A child's finger moves this slider 2.8 mm to switch a toy on and off. Heights are from the contacts' top face, which is level with the floor. The lid's underside is at 5.3 mm and its top at 6.7 mm; its slot is 6.45 mm wide with round ends 2.8 mm apart. Guides under the lid are 9.25 mm apart, and bosses of 3.8 mm stand 10.6 mm along and 3.4 mm across from the slider's "on" position. The slider carries a 4 mm steel ball, whose centre is at 1.67 mm when it rests between the contacts and rises by 0.33 mm as it moves. A coil spring of 3.8 mm outside, 5.8 mm long when free, presses the ball down with about 1.6 N at 4.1 mm length. The contact strips are 4.4 mm wide; a finger's 20 N must not reach the ball or the strips. Yearly need: 50,000.

Three jobs meet here: a knob to push, a pocket for spring and ball, and a way to keep the finger's force off the contacts. One ABS moulding does all three.

A plate of 10.6 × 9 × 1.3 mm slides under the lid between the guides. The spring holds it up against the lid. The 6.2 mm knob passes the slot with 0.25 mm of play and stands 1.5 mm above the lid.

Below the plate the knob runs on as a tube. Its bore is 4.3 mm at the mouth, so the ball moves freely, and it ends 1.2 mm below the knob's top. That leaves the spring its 4.1 mm.

Two runners, 9.4 mm long and 3.4 mm each side of the middle, end 0.15 mm above the floor, outside the strips. A pressing finger closes that gap, and the runners then carry 20 N on their rounded feet, whose flats are about 8.7 × 0.5 mm, at 20 / (2 × 8.7 × 0.5) = 2.3 MPa. The tube stops 0.2 mm higher and never touches.

CAD program (CadQuery, mm):

```python
"""Switch slider. z = 0 is the underside of its plate; the knob runs on below as a tube, which holds spring and ball."""

from math import radians, tan
import cadquery as cq

FINE_DRAFT = 0.6
SWITCH_WALL = 1.4
SWITCH_FLOOR = 6.6
SWITCH_TOP = 13.3
KNOB_D = 6.2
KNOB_TOP = 14.8
SLIDER_L = 10.6
SLIDER_W = 9
SLIDER_T = 1.3
SLIDER_Z = SWITCH_TOP - SWITCH_WALL - SLIDER_T
RUNNER_Y, RUNNER_L, RUNNER_T, RUNNER_GAP = 3.4, 9.4, 1.2, 0.15  # under a finger the slider stands on the floor by two runners
BALL_D = 4
BALL_PLAY = 0.3
KNOB_ROOF = 1.2


def lean(height, angle=FINE_DRAFT):
    """How far a drafted wall moves over that height."""
    return height * tan(radians(angle))


def turn(*profile):
    """A profile of (radius, height) corners revolved about z."""
    return cq.Workplane("XZ").polyline(profile).close().revolve(360, (0, 0, 0), (0, 1, 0))


foot, top = SWITCH_FLOOR + RUNNER_GAP - SLIDER_Z, KNOB_TOP - SLIDER_Z

plate = (
    cq.Workplane("XY")
    .box(SLIDER_L, SLIDER_W, SLIDER_T, centered=(True, True, False))
    .edges("|Z")
    .fillet(1)
)

# knob with a chamfered rim and a shallow dish in its top
knob_r = KNOB_D / 2 - lean(top - SLIDER_T)
dish_r = KNOB_D / 2 - 1.1
knob = turn(
    (0, SLIDER_T),
    (KNOB_D / 2, SLIDER_T),
    (knob_r, top - 0.4),
    (knob_r - 0.4, top),
    (dish_r, top),
    (dish_r - 0.2, top - 0.2),
    (0, top - 0.2),
)

mouth = foot + 0.2
tube_r = (KNOB_D + 0.3) / 2
tube = turn((0, 0), (tube_r, 0), (tube_r - lean(-mouth), mouth), (0, mouth))

runner = (
    cq.Workplane("XY")
    .rect(RUNNER_L, RUNNER_T)
    .extrude(-foot, taper=FINE_DRAFT)
    .faces(">Z")
    .edges()
    .fillet(0.3)
    .mirror("XY")
)

# bore for spring and ball, with a lead-in at its mouth
bore_r = (BALL_D + BALL_PLAY) / 2
bore_end = top - KNOB_ROOF
bore = turn(
    (0, mouth),
    (bore_r + 0.3, mouth),
    (bore_r, mouth + 0.3),
    (bore_r - lean(bore_end - mouth), bore_end),
    (0, bore_end),
)

result = (
    plate.union(knob)
    .union(tube)
    .union(runner.translate((0, RUNNER_Y, 0)))
    .union(runner.translate((0, -RUNNER_Y, 0)))
    .cut(bore)
)
```
